Front skin for the control panel of a laboratory machine, 4,000 a year. It shows the user where to press and keeps ethanol and blood out of the switches behind it.

The datum is the panel's middle, x to the right, y up, in mm. The housing offers a raised pad, 129.4 x 66.9 with 16.2 corners. It is flat in the middle. Towards each side it rolls back at radius 150, starting 14 from the middle; the bending lines lean 22° from upright, their tops towards the middle. Five push buttons, 3.5 across, wait behind 10.7 mm holes at y -15.5, x 0, ±21 and ±42. Their tops stand 0.1 above the pad's face at the middle three and 0.2 below it at the outer two. They travel 0.25, take 1.6 N alone and may need 5 N with the skin on them. A display sits behind a clear pane, 71.5 x 24.5, centred at y 9.5; the pane is glued to the back of the skin. Three screw heads in the pad, in 6.8 mm countersinks at (±21, -26) and (0, 27), should be hidden.

A closed film keeps liquid out better than separate keys would, so the five keys are embossed in one sheet of PET, 0.2 mm thick. It resists ethanol. Each key must close the gap to its button before the 0.25 mm travel begins, so a plain film would bend 0.55 mm at the middle three and up to 0.85 at the outer two. At 0.3 mm thick, taken as a flat disc clamped at the key's 13.4 mm foot, with a modulus of 3,000 N/mm², it would need about 9 N per mm. That is 5 N at the middle keys, or 6.6 with the switch's 1.6, against the 5 allowed. Bent by more than its own thickness, the film also stretches, which adds to this. Thinning it to 0.2 mm is not enough: with the stretch counted, the same disc still takes about 5.9 N at the middle keys, or 7.5 with the switch. So a domed plastic dot, 2 mm across, is also glued behind the middle of each key, 0.2 high at the middle three and 0.5 at the outer two. That leaves a gap of 0.1 to each button, so the film bends only 0.35 mm. It then takes about 2 N, and each key about 3.6 with the switch, within the 5 allowed.

Each key is a flat 12 mm disc raised 0.4 mm with sloped sides. A finger finds it, and it spans the 10.7 mm hole, so its edge rests on the pad.

The film is formed over a tool that has the same rolled-back face as the pad. It therefore lies on the pad without being forced, and the adhesive does not have to hold it bent.

The outline is 125 x 62.5 mm with 14 mm corners, which leaves a 2.2 mm border of the pad all round and covers the screws. The window is 61 x 13 mm, smaller than the pane, which leaves a margin for glue. Its corners are rounded to 1.5 mm against tearing. Window and outline are routed after forming.

The part in OpenSCAD (millimetres):

```openscad
// Overlay.

$fn = 96;
eps = 0.01;

OVERLAY = [125, 62.5, 14];
OVERLAY_T = 0.2;
// the face is flat in the middle and rolls back on both sides
WING_ANGLE = 22;
WING_START = 14;
WING_R = 150;
WINDOW = [61, 13, 1.5];
WINDOW_Y = 9.5;
KEY_PITCH = 21;
KEY_Y = -15.5;
KEY_D = 13.5;
KEY_RISE = 0.4;
KEYS = [for (i = [0:4]) [(i - 2) * KEY_PITCH, KEY_Y]];
// domed dots glued behind the keys, drawn as one with the film; they end 0.1 short of the buttons
DOT_D = 2;
DOT_HEIGHTS = [0.5, 0.2, 0.2, 0.2, 0.5];

// Rectangle from [width, height, corner radius].
module rounded_rectangle(size) {
    offset(r = size[2])
        square([size[0] - 2 * size[2], size[1] - 2 * size[2]], center = true);
}

// Boss, d across at z, that widens by its draft down from there.
module peg(z, d, height, draft = 1) {
    translate([0, 0, z - height])
        cylinder(h = height, r1 = d / 2 + height * tan(draft), r2 = d / 2);
}

// One half of the panel, with its wing on the +x side.
module half_panel(lift) {
    wing = [for (a = [90:-0.5:55])
        [WING_START + (WING_R + lift) * cos(a), -WING_R + (WING_R + lift) * sin(a)]];
    wing_end = wing[len(wing) - 1];

    intersection() {
        rotate([90, 0, WING_ANGLE])
            linear_extrude(height = 160, center = true)
                polygon(concat([[-30, -40], [-30, lift]], wing, [[wing_end[0], -40]]));
        translate([-eps, -36, -30])
            cube([75 + eps, 72, 60]);
    }
}

// All that lies behind the panel's face, lifted by so much.
module behind_panel(lift) {
    half_panel(lift);
    mirror([1, 0, 0])
        half_panel(lift);
}

// Puts a shape at a key's middle, square to the panel's face, lifted by so much.
module at_key(key, lift) {
    x = key[0];
    y = key[1];
    run = max(abs(x) * cos(WING_ANGLE) + y * sin(WING_ANGLE) - WING_START, 0);
    translate([x, y, lift - run * run / 2 / WING_R])
        rotate([0, atan(run / WING_R), x > 0 ? WING_ANGLE : 180 - WING_ANGLE])
            children();
}

// All that lies behind the overlay's back with its five embossed keys, lifted by so much.
module overlay_face(lift) {
    union() {
        for (key = KEYS)
            at_key(key, lift)
                peg(KEY_RISE, KEY_D - 1.5, 1.5, 60);
        behind_panel(lift);
    }
}

// Balls that reach through the film's back; the caps behind it are the dots.
module dot_balls() {
    for (i = [0:4]) {
        height = DOT_HEIGHTS[i];
        ball_r = (DOT_D * DOT_D / 4 + height * height) / 2 / height;
        at_key(KEYS[i], 0)
            translate([0, 0, KEY_RISE - height + ball_r])
                sphere(r = ball_r);
    }
}

difference() {
    intersection() {
        linear_extrude(height = 40, center = true)
            difference() {
                rounded_rectangle(OVERLAY);
                translate([0, WINDOW_Y])
                    rounded_rectangle(WINDOW);
            }
        overlay_face(OVERLAY_T);
    }
    difference() {
        overlay_face(0);
        dot_balls();
    }
}
```
